Core of a 1000 W laser welding head. Origin: tool flange centre; x left, y rear, z up. The beam runs down at y −104.

- Above, at z 100: collimator, M36 × 1.5.
- Inside: mirror seat, 31.9 across, its 34.2 collar resting at z 36.2; below it a catcher tube, 31.75 across, standing at z −52. Dog-point M5 screws from the left, z 22.2 and −47.5, clock them. The view leaves to −x at z −26, 20 mm wide.
- Right, x −35: camera arm, M4 threads 42 by 40 apart round z −16.
- Below, z −106: 30 mm lens with an M31 ring; window block, M4 on 20 by 50.
- Behind, y −50: bracket with M5 holes at x ±11, z −24 and −68, dowels at z −18 and −74; a hose stay above.

Above z 55 the wrist sweeps 82 mm round the z axis. Water: 2 l/min. 200 yearly.

Lens, mirror and collimator must share one axis, so one milled block of 6061 carries them all. It also conducts heat to the water; anodising protects it.

From above, a 32 mm bore goes down to z −52, where its floor carries the catcher tube. A wider step at z 36.2 takes the mirror seat's collar, so the seat hangs at a fixed height. From below, the lens has a seat 10 mm deep and its ring's thread. A 25 mm bore joins the two.

The camera arm's screws pass through the body from the left, in deep counterbores, so its right face stays plain round the port.

The water way is one 6.8 mm hole, drilled 63 mm up from the underside and plugged, with M5 ports at z −88 and −46. It needs no separate cover.

Between z 34 and 52 the back slopes in to y −83 and then runs straight up, which clears the wrist. A shallow seat there locates the hose stay.

The part in CadQuery (millimetres):

```python
"""Head body."""

import math
import cadquery as cq

POINT = 0.3  # height of a 118 degree drill point, in diameters
PITCH = {4: 0.7, 5: 0.8}
TAP_DRILL = {4: 3.3, 5: 4.2, 8: 6.8, 36: 34.5}
CLEAR = {4: 4.5}
COUNTERBORE = {4: 7.5}


def grid(width, height, u=0, v=0):
    return [(u + a * width / 2, v + b * height / 2) for a, b in ((-1, -1), (1, -1), (1, 1), (-1, 1))]


BEAM_AT, HEAD_HALF, HEAD_FRONT, HEAD_BACK, HEAD_BOTTOM, HEAD_SHOULDER, HEAD_TOP, HEAD_CROWN = -104, 35, -136, -50, -106, 82, 100, 21
HEAD_STEP = (34, 52)  # the back slopes in between these heights, under the wrist's sweep
PORT_AT, PORT_D, BEAM_BORE = -26, 20, 25
LENS_D = 30
LENS_SEAT = 10
RING_THREAD = 31
MOUNT_SCREWS = grid(22, 44, 0, -46)
MOUNT_PINS = [(0, -18), (0, -74)]
BRANCH_SCREWS = grid(42, 40, BEAM_AT, -16)
COLLIMATOR_THREAD = 10
MIRROR_T = 3
MITRE_AT = 17
SEAT_SCREW_AT = 61
SEAT_L = 75
SEAT_FROM = PORT_AT + MIRROR_T * math.sqrt(2) - MITRE_AT
KEEPER_DROP = 26
KEEPER_SCREW_AT = 4.5
KEEPER_FROM = PORT_AT - KEEPER_DROP
BLOCK_SCREWS = grid(20, 50)
WATER_AT, WATER_PORTS = (25, -60), (-88, -46)
CLIP_REACH = 26
STAY_W = 16
STAY_T = 6.35
STAY_FROM = 59
STAY_SCREWS = [(-CLIP_REACH, 66), (-CLIP_REACH, 78)]
STAY_FACE = BEAM_AT + HEAD_CROWN


def cutter(d, depth, core, deep):
    """A hole of diameter d down from the origin, with its pilot drilled on to deep."""
    return (
        cq.Workplane("XZ")
        .polyline([(0, 0), (d / 2, 0), (d / 2, -depth), (core / 2, -depth), (core / 2, -deep), (0, -deep - POINT * core)])
        .close()
        .revolve(360, (0, 0), (0, 1))
        .val()
    )


def tap(d, depth):
    return cutter(d, depth, TAP_DRILL[d], depth + 3 * PITCH[d])


def ream(d, depth):
    return cutter(d, depth, d - 0.2, depth + 1.5)


# places whose z axis looks out of the metal
top = cq.Workplane("XY", origin=(0, BEAM_AT, HEAD_TOP))
under = cq.Workplane(cq.Plane((0, BEAM_AT, HEAD_BOTTOM), (1, 0, 0), (0, 0, -1)))
water = cq.Workplane(cq.Plane((*WATER_AT, HEAD_BOTTOM), (1, 0, 0), (0, 0, -1)))
side = cq.Workplane("YZ", origin=(HEAD_HALF, 0, 0))
port = cq.Workplane(cq.Plane((-HEAD_HALF, BEAM_AT, PORT_AT), (0, 1, 0), (-1, 0, 0)))
back = cq.Workplane("ZX", origin=(0, HEAD_BACK, 0))
stay = cq.Workplane("ZX", origin=(0, STAY_FACE - STAY_T, 0))

HEAD_FRONT_VIEW = [(-HEAD_HALF, HEAD_BOTTOM), (HEAD_HALF, HEAD_BOTTOM), (HEAD_HALF, HEAD_SHOULDER), (HEAD_CROWN, HEAD_TOP), (-HEAD_CROWN, HEAD_TOP), (-HEAD_HALF, HEAD_SHOULDER)]
HEAD_SIDE_VIEW = [(HEAD_FRONT, HEAD_BOTTOM), (HEAD_BACK, HEAD_BOTTOM), (HEAD_BACK, HEAD_STEP[0]), (BEAM_AT + HEAD_CROWN, HEAD_STEP[1]), (BEAM_AT + HEAD_CROWN, HEAD_TOP),
                  (BEAM_AT - HEAD_CROWN, HEAD_TOP), (HEAD_FRONT, HEAD_SHOULDER)]

front_view = cq.Workplane("XZ").polyline(HEAD_FRONT_VIEW).close().extrude(-HEAD_FRONT + 1)
stay_seat = (
    cq.Workplane("XZ", origin=(0, STAY_FACE, 0))
    .moveTo(STAY_W / 2 + 0.2 - CLIP_REACH - 15, STAY_FROM - 0.2 + 25)
    .rect(30, 50)
    .extrude(STAY_T)
    .edges("|Y")
    .fillet(4)
)

part = (
    cq.Workplane("YZ")
    .polyline(HEAD_SIDE_VIEW)
    .close()
    .extrude(HEAD_HALF, both=True)
    .edges(cq.selectors.NearestToPointSelector((0, STAY_FACE, HEAD_STEP[1])))
    .fillet(10)
    .intersect(front_view)
    .cut(stay_seat)
)

# the beam's bore, from the top and from below
part = (
    part.copyWorkplane(top).hole(32, HEAD_TOP - KEEPER_FROM)
    .copyWorkplane(top).hole(TAP_DRILL[36], HEAD_TOP - SEAT_FROM - SEAT_L)
    .copyWorkplane(top).hole(36, COLLIMATOR_THREAD + 1)
    .copyWorkplane(under).hole(LENS_D + 0.1, LENS_SEAT)
    .copyWorkplane(under).hole(RING_THREAD, 7)
    .copyWorkplane(under).hole(BEAM_BORE, KEEPER_FROM - HEAD_BOTTOM)
)

# block screws and the water channel
block_tap = tap(4, 12)
water_hole = cutter(8, 11, TAP_DRILL[8], 63)
part = (
    part.copyWorkplane(under).pushPoints(BLOCK_SCREWS).cutEach(lambda loc: block_tap.moved(loc), True)
    .copyWorkplane(water).cutEach(lambda loc: water_hole.moved(loc), True)
    .copyWorkplane(side).pushPoints([(WATER_AT[1], z) for z in WATER_PORTS]).hole(5, HEAD_HALF - WATER_AT[0] - 3)
)

# the sides
part = (
    part.copyWorkplane(side).pushPoints(BRANCH_SCREWS).cboreHole(CLEAR[4], COUNTERBORE[4], 18)
    .copyWorkplane(side)
    .pushPoints([(BEAM_AT, SEAT_FROM + SEAT_SCREW_AT), (BEAM_AT, KEEPER_FROM + KEEPER_SCREW_AT)])
    .hole(5, HEAD_HALF - 15)
    .copyWorkplane(port).hole(PORT_D, HEAD_HALF - 10)
)

# the back
mount_tap, mount_pin, stay_tap = tap(5, 11), ream(4, 6), tap(5, 11.5)
part = (
    part.copyWorkplane(back).pushPoints([(z, x) for x, z in MOUNT_SCREWS]).cutEach(lambda loc: mount_tap.moved(loc), True)
    .copyWorkplane(back).pushPoints([(z, x) for x, z in MOUNT_PINS]).cutEach(lambda loc: mount_pin.moved(loc), True)
    .copyWorkplane(stay).pushPoints([(z, x) for x, z in STAY_SCREWS]).cutEach(lambda loc: stay_tap.moved(loc), True)
)

result = part
```
